Keep grit and fingers out of the steering gears above a driverless truck's drive wheel. Measure from the steering axis, and down from the flat underside of the fixed plate above.

The ring gear's teeth reach a radius of 127.5 mm, from 29 to 49 mm down. A pinion 55 mm across stands 150 mm from the axis at 45° and reaches 51 mm down. A round gearbox flange of 110 mm radius comes up from below to the gear and turns with it. The gearbox housing sweeps round beneath, out to 133 mm, with its top 61 mm down.

The plate has M6 threads at 155 mm radius, at 0° and 180°. Frame cheeks stand 175 mm out on those two sides. The gear is fitted first, then your part from below, then the gearbox; the pinion comes last, from above. It carries only its own weight and travel shocks. 300 a year.

The guard has to fit between gears that turn above it and a housing that sweeps below it. I make it a shallow pan of 2 mm galvanised sheet, laser cut and folded, which needs no coating.

The pan is 57 mm deep. Its floor lies 4 mm under the pinion and 4 mm over the housing. A 226 mm hole passes the gearbox flange with 3 mm all round and still covers the teeth from below.

Seven straight walls replace a rolled rim, so a press brake can form them. Their outer faces stand 139 mm from the axis. The 45° side is left out: there the two neighbouring walls run on to a square corner, which takes in the pinion with 3 mm to spare.

Two walls, at 0° and 180°, end in 26 mm lips with 6.6 mm holes for the plate's threads. The lips reach 165 mm, 10 mm short of the cheeks. The other walls stop 1 mm below the plate, so only the lips seat.

Walls no longer than the floor's bends would leave the seven corners open as upright slits 5 to 6 mm wide, too narrow for a finger but not for grit. So the wall ends run on above the bends, by 2.3 mm each and by 3.5 mm each at the square corner, which leaves slits under 1 mm wide and, in the bends below them, holes about 3 mm across. A bead of sealant inside each corner, laid before the pan is fitted, closes both.

The part in CadQuery (millimetres):

```python
"""Gear guard. The steering axis is z; the floor's underside lies on z = 0, and the fixed plate's underside on z = 57."""

import math
import cadquery as cq

SHEET, SHEET_R = 2, 2
GEARBOX_PCD = 196
GUARD_R, GUARD_H, GUARD_LIP, GUARD_SIDES = 139, 57, 26, (0, 90, 135, 180, 225, 270, 315)  # the pan round the gears, and the way each side faces
GUARD_LIPS = (GUARD_SIDES[0], GUARD_SIDES[3])
CLEAR = {3: 3.4, 4: 4.5, 5: 5.5, 6: 6.6, 8: 9, 10: 11, 12: 13.5}


def polar(r, angle):
    return r * math.cos(math.radians(angle)), r * math.sin(math.radians(angle))


GUARD_SCREWS = [polar(GUARD_R + GUARD_LIP - 10, angle) for angle in GUARD_LIPS]

flat, turns = GUARD_R - SHEET - SHEET_R, [*GUARD_SIDES, GUARD_SIDES[0] + 360]
halves = [(b - a) / 2 for a, b in zip(turns, turns[1:])]
reach = [flat * math.tan(math.radians(half)) for half in halves]
fold, bends = SHEET + SHEET_R, [r - 2 for r in reach]  # the floor's bends stop short of its corners
ends = [(GUARD_R - SHEET) * math.tan(math.radians(half)) - 0.5 for half in halves]  # above them the walls run on until they almost meet; sealant closes the rest


def bend(section):
    """The floor's edge, turned up into the foot of a wall."""
    return (
        section.moveTo(flat - 1, 0)
        .lineTo(flat, 0)
        .tangentArcPoint((fold, fold))
        .lineTo(GUARD_R, fold + 1)
        .lineTo(GUARD_R - SHEET, fold + 1)
        .lineTo(GUARD_R - SHEET, fold)
        .tangentArcPoint((-SHEET_R, -SHEET_R))
        .lineTo(flat - 1, SHEET)
        .close()
    )


def plain_wall(section):
    return (
        section.moveTo(GUARD_R, fold)
        .lineTo(GUARD_R, GUARD_H - 1)
        .lineTo(GUARD_R - SHEET, GUARD_H - 1)
        .lineTo(GUARD_R - SHEET, fold)
        .close()
    )


def lipped_wall(section):
    """A wall whose top is turned outwards into a lip."""
    return (
        section.moveTo(GUARD_R, fold)
        .lineTo(GUARD_R, GUARD_H - fold)
        .tangentArcPoint((SHEET_R, SHEET_R))
        .lineTo(GUARD_R + GUARD_LIP, GUARD_H - SHEET)
        .lineTo(GUARD_R + GUARD_LIP, GUARD_H)
        .lineTo(GUARD_R + SHEET_R, GUARD_H)
        .tangentArcPoint((-fold, -fold))
        .lineTo(GUARD_R - SHEET, fold)
        .close()
    )


guard = (
    cq.Workplane("XY")
    .circle(GEARBOX_PCD / 2 + 15)
    .polyline([polar(math.hypot(flat, r), angle + half) for angle, half, r in zip(turns, halves, reach)])
    .close()
    .extrude(SHEET)
)
for k, angle in enumerate(GUARD_SIDES):
    wall = lipped_wall if angle in GUARD_LIPS else plain_wall
    for stops, draw in ((bends, bend), (ends, wall)):
        section = draw(cq.Workplane("XZ", origin=(0, -stops[k - 1], 0)))
        side = section.extrude(-(stops[k - 1] + stops[k]))
        guard = guard.union(side.rotate((0, 0, 0), (0, 0, 1), angle))

guard = guard.cut(cq.Workplane("XY").pushPoints(GUARD_SCREWS).circle(CLEAR[6] / 2).extrude(GUARD_H + 1))

result = guard
```
